This open box holds the plates and acid of a 46 kg battery cell, and the acid level must be readable through it from the aisle, against marks at 530 and 560 mm. Heights are from its underside. The outline may be 206 x 145 mm at most, short side to the aisle, with cells at 153 mm centres on rack rails. A lid of that outline is glued on at 628 mm; its groove is 2.7 mm wide and 15 mm deep, starts 1.8 mm in from the edge, and needs 0.5 mm of glue a side. Inside, a 32 mm high support carries the plates at 36 mm. The stack is 126.6 mm thick with its springy end sheets, 186 mm wide and 459 mm tall, and its packing can follow walls that lean out by 4 mm a side over that height. The acid weighs 1.24 kg/l. We need 20,000 a year.

The acid has to be seen, so the box is clear SAN, injection moulded in one piece over a core more than 600 mm long. Such a core needs draft. I use 0.5 degrees, which the stack's packing can follow; the foot shrinks to about 195 x 134 mm.

Inside and outside lean alike, so the wall is 4 mm all the way down. Acid to the upper mark presses with 6.8 kPa at the foot. As a strip held at both ends, the long wall sees 0.0068 x 187² / (2 x 4²) = 7.4 MPa.

The floor is 4 mm thick too, which puts the plates at 36 mm. A tongue 1.7 mm wide and 14 mm high stands on the rim and leaves 0.5 mm of glue on each side in the lid's groove. The level marks are 0.4 mm deep in a short wall and need a small slide in the mould. The sprue ends in a dimple 0.8 mm deep, so its scar stays off the rack.

The model, in CadQuery:

```python
"""Container."""

from math import radians, tan
import cadquery as cq

LENGTH, WIDTH, CORNER_R = 206, 145, 7.5
RIM_Z = 628
WALL, FLOOR_R = 4, 1.5
DRAFT = 0.5  # the least that the long core draws with
LEAD_IN = 20  # slope of the gate dimple's flank, from the underside
TONGUE_W = 1.7
TONGUE_H = 14
TONGUE_CHAMFER = 0.4
GATE_D, GATE_DEPTH = 16, 0.8  # a dimple keeps the sprue's scar off the rack
LEVELS_Z, LEVEL_Y, LEVEL_L, LEVEL_W, LEVEL_DEPTH = (530, 560), 10, 40, 1.2, 0.4  # acid minimum and maximum


def lean(height, angle=DRAFT):
    return height * tan(radians(angle))


def footprint(inset, z, height):
    """The cell's outline less an inset, narrowing from z upward or downward."""
    plane = cq.Plane(origin=(0, 0, z), xDir=(1, 0, 0), normal=(0, 0, 1 if height > 0 else -1))
    return (
        cq.Workplane(plane)
        .rect(LENGTH - 2 * inset, WIDTH - 2 * inset)
        .extrude(abs(height), taper=DRAFT)
        .edges("not #Z")
        .fillet(CORNER_R - inset)
    )


room = (
    footprint(WALL - lean(TONGUE_H), RIM_Z + TONGUE_H, WALL - RIM_Z - TONGUE_H)
    .faces(cq.selectors.DirectionMinMaxSelector(cq.Vector(0, 0, 1), False))
    .edges()
    .fillet(FLOOR_R)
)

gate = cq.Workplane(
    obj=cq.Solid.makeCone(GATE_D / 2, GATE_D / 2 - lean(GATE_DEPTH, 90 - LEAD_IN), GATE_DEPTH)
)

levels = (
    cq.Workplane("XY")
    .pushPoints([(lean(RIM_Z - z) - LENGTH / 2, LEVEL_Y, z) for z in LEVELS_Z])
    .box(2 * LEVEL_DEPTH, LEVEL_L, LEVEL_W, combine=False)
)

container = (
    footprint(0, RIM_Z, -RIM_Z)
    .faces(cq.selectors.DirectionMinMaxSelector(cq.Vector(0, 0, 1), False))
    .edges()
    .fillet(WALL + FLOOR_R / 3)
    .union(footprint(WALL - TONGUE_W, RIM_Z, TONGUE_H))
    .cut(room)
    .faces(">Z")
    .edges()
    .chamfer(TONGUE_CHAMFER)
    .cut(gate)
    .cut(levels)
)

result = container
```
